This is the outermost piece of a drone's guard: a straight bar that meets walls, and the ground if a landing goes wrong. It joins the ends of two bent legs. Datum: the middle of the bar.

- Leg ends: 22 mm outside, in line with the bar, ending at ±105 mm. They are glued to it.
- One 2.9 mm tapping screw from each side crosses each joint at ±120 mm.
- Rubbing feet on some of the legs begin at ±149 mm; stay clear of them.
- The legs are held 298 mm either side of the middle.
- Load: 110 N across the bar at its middle.
- It swings on a folding hoop, so keep it light.
- Damp air, scraping on steel and concrete. 120 a year.

Treating the hoop as a simple beam on its two hinges is the harsh case: 110 N x 596 mm / 4 = 16.4 N m at the middle. A 24 mm tube with a 0.8 mm wall has a section modulus of 327 mm³, so it sees 50 MPa. 6061-T6 yields at several times that, and a solid bar would weigh much more for nothing.

The bore of 22.4 mm slips over the legs with 0.2 mm of glue all round, so there is no separate joint piece. Sawn to 276 mm, the bar ends at ±138 mm. That gives each leg 33 mm of overlap and leaves 11 mm to the feet.

The 3.2 mm screw holes go through both walls at ±120 mm, 18 mm in from the ends. They are drilled in a jig so that they line up with the legs. The outside is anodised.

The part in build123d (millimetres):

```python
"""Hoop bar."""

from build123d import *

SIDES = (1, -1)
Y = Vector(0, 1, 0)
Z = Vector(0, 0, 1)
M3_FREE = 3.2
BOND = 0.4  # glue gap on the diameter
ELBOW_D = 22
BAR_D, BAR_L, BAR_BOLT = 24, 276, 120


def peg(start, way, d, length, mode=Mode.ADD):
    add(Solid.make_cylinder(d / 2, length, Plane(start, z_dir=way)), mode=mode)


def bore(start, way, d, length):
    peg(start, way, d, length, Mode.SUBTRACT)


with BuildPart() as bar:
    peg((0, -BAR_L / 2, 0), Y, BAR_D, BAR_L)
    bore((0, -BAR_L / 2, 0), Y, ELBOW_D + BOND, BAR_L)
    for k in SIDES:
        bore((0, k * BAR_BOLT, -BAR_D), Z, M3_FREE, 2 * BAR_D)

result = bar.part
```
